- Presses three bosses at once into 0.8 mm mild steel strip, from above.
- Datum: the punch's back face, centre of the row.
- Buttons below: three, 36 mm apart in a line. Each is 24 mm across, 1.5 mm high, sloping in by 2 mm a side, with a 1.5 mm edge radius.
- At the bottom of the stroke the flat strip's top is 58 mm from the datum, and the strip round the bosses must be pressed flat.
- The punch passes through a 20 mm holder and a sliding stripper that guides it. A hardened plate backs it. It must come out toward the die without dismantling the holder.
- Room: 125 x 55 mm.
- Load: up to 75 kN, 40 times a minute.
- Quantity: 20 a year.

Three bosses in a row suit one solid punch, which also keeps their spacing fixed. D2 takes the wear. The blank is milled and tapped, hardened and wire eroded to outline, and the cavities are sunk in the end.

The section is 112 x 44 mm with 3.5 mm corners, the same along the whole length. It therefore slides out through holder and stripper. It also leaves about 7 mm of flat face beyond the end cavities and 9 mm beside them, to press the strip flat.

The length is 58 mm, so the face just meets the strip's top at the bottom of the stroke. Each cavity is 1.5 mm deep and follows the button with room for 0.8 mm of sheet. Its mouth is rounded to 2 mm so the sheet can draw in.

Two M6 threads in the back, 70 mm apart, hold the punch up. The forming load goes straight into the backing: 75,000 N on about 4,900 mm² is 15 MPa.

CAD program (build123d, mm):

```python
"""Boss punch."""

from math import atan2, tan
from build123d import *

STRIP_T = 0.8
PITCH = 145
LINE = [PITCH * k for k in range(-4, 7)]  # where one panel meets the next
STATION = [x - 68 for x in LINE]
STEM_ROOM = 0.3
TRAVEL = 6
RESERVE = 2  # left behind the strippers at the bottom of the stroke
STRIPPER_T = 18
STRIPPER_BACK_T = 18
HOLDER_T = 20
GAP_Z = STRIPPER_T + STRIPPER_BACK_T
HOLDER_Z = GAP_Z + TRAVEL + RESERVE
PUNCH_BACK_Z = HOLDER_Z + HOLDER_T
THREAD = {4: 0.7, 6: 1, 8: 1.25, 10: 1.5, 12: 1.75, 16: 2, 24: 3}
PUNCH_L = 60
BOSS_D = 24
EMBOSS_H = 1.5
EMBOSS_TAPER = 2
BUTTON_R, DRAW_R = 1.5, 2  # the edges that the sheet is formed over
CORNER, RIB_R, RIB_DEPTH, PUNCH_TAP = 3.5, 3, 2, 14
FORM_L, FIRST_L = PUNCH_BACK_Z - TRAVEL, PUNCH_L + 1  # a punch that ends on the strip; one that cuts ahead of the others


def rows(xs, *ys):
    """Places at each x, at each y on both sides of the strip's centre line."""
    return [(x, side * y) for x in xs for y in ys for side in ((-1, 1) if y else (1,))]


def rect(length, width):
    return [(-length / 2, -width / 2), (length / 2, -width / 2), (length / 2, width / 2), (-length / 2, width / 2)]


def flipped(corners):
    return [(x, -y) for x, y in corners[::-1]]


BOSS_Y = 160
BOSS_STEP = 36
RIB_Y = 134
BOSS_CAVITIES = rows((-BOSS_STEP, 0, BOSS_STEP), 0)
PANEL_Y, MISMATCH = 182, 0.2  # the cut-off stays just outside the end that the edge punch has cut
STEM_X, STEM_Y, CUT_OFF_Y = 10, -30, PANEL_Y + MISMATCH + 9
CUT_OFF, CUT_OFF_SEAT = ([(-100, -9), (-x, -9), (-x, y), (x, y), (x, -9), (47, -9), (47, 9), (-100, 9)]
                         for x, y in ((STEM_X, STEM_Y), (STEM_X + STEM_ROOM, STEM_Y - STEM_ROOM)))  # the holder locates the bar alone
PUNCHES = {
    "Boss punch": (rect(112, 44), rows([STATION[1]], BOSS_Y), FORM_L, 6, rows((-35, 35), 0)),
    "Long slot punch": (rect(10, 220), [(STATION[1] + 50, 0)], FIRST_L, 4, rows([0], 0, 32, 64, 96)),
    "Short slot punch": (rect(8, 56), [(STATION[2] - 38, 0)], PUNCH_L, 4, rows([0], 16)),
    "Rib punch": (rect(100, 8), rows([STATION[4]], RIB_Y), FORM_L + RIB_DEPTH, 4, rows((-35, 35), 0)),
    "Window punch": (rect(32, 95), rows([STATION[6]], 70), PUNCH_L, 6, rows([0], 0, 30)),
    "Edge punch": (rect(100, 8), rows([STATION[6]], PANEL_Y + 4), PUNCH_L, 4, rows((-35, 0, 35), 0)),
    "Parting punch": (rect(8, 330), [(LINE[7], 0)], FIRST_L, 4, rows([0], *range(0, 151, 30))),
    "Rear cut-off punch": (CUT_OFF, [(LINE[9], CUT_OFF_Y)], PUNCH_L, 6, rows((-80, 25), 0)),
    "Front cut-off punch": (flipped(CUT_OFF), [(LINE[9], -CUT_OFF_Y)], PUNCH_L, 6, rows((-80, 25), 0)),
}


def grown(corners, by=0, radius=CORNER):
    """A square-cornered outline made larger all round, as (x, y, radius) at each corner."""
    points, result = [Vector(p) for p in corners], []
    for before, here, after in zip(points[-1:] + points, points, points[1:] + points[:1]):
        a, b = (here - before).normalized(), (after - here).normalized()
        result.append((here.X + by * (a.Y + b.Y), here.Y - by * (a.X + b.X), radius + by * a.cross(b).Z))
    return result


def rounded(outline):
    with BuildSketch(mode=Mode.PRIVATE) as sketch:
        with BuildLine():
            FilletPolyline(*[(x, y) for x, y, _ in outline], radius=[r for _, _, r in outline], close=True)
        make_face()
    return sketch.face()


def tapped(mouths, d, depth):
    """Blind threads, drilled three pitches deeper; each mouth's z axis points out of the metal."""
    with Locations(mouths):
        CounterBoreHole((d - THREAD[d]) / 2, d / 2, depth, depth + 3 * THREAD[d])


def cavities(places, z, d):
    """Embossing dies in a face that looks down: the form of a button of diameter d, with room for the sheet."""
    if places:
        rim = d / 2 + STRIP_T * tan(atan2(EMBOSS_H, EMBOSS_TAPER) / 2)
        half = Plane.XZ * rounded([(0, -1, 0), (d, -1, 0), (d, 0, 0), (rim, 0, DRAW_R),
                                   (rim - EMBOSS_TAPER, EMBOSS_H, BUTTON_R + STRIP_T), (0, EMBOSS_H, 0)])
        form = revolve(half, Axis.Z, mode=Mode.PRIVATE)
        for x, y in places:
            add(Pos(x, y, z) * form, mode=Mode.SUBTRACT)


def make_profile_punch(name):
    """It hangs from its back face at z = 0."""
    corners, _, length, d, screws = PUNCHES[name]
    with BuildPart() as punch:
        extrude(rounded(grown(corners)), length, dir=(0, 0, -1))
        if name == "Rib punch":
            fillet(punch.edges().group_by(Axis.Z)[0], RIB_R)
        if name == "Boss punch":
            cavities(BOSS_CAVITIES, -length, BOSS_D)
        tapped([Pos(x, y) for x, y in screws], d, PUNCH_TAP)
    return punch.part


result = [make_profile_punch(name) for name, (_, places, *_) in PUNCHES.items() if name == 'Boss punch'][0]
```
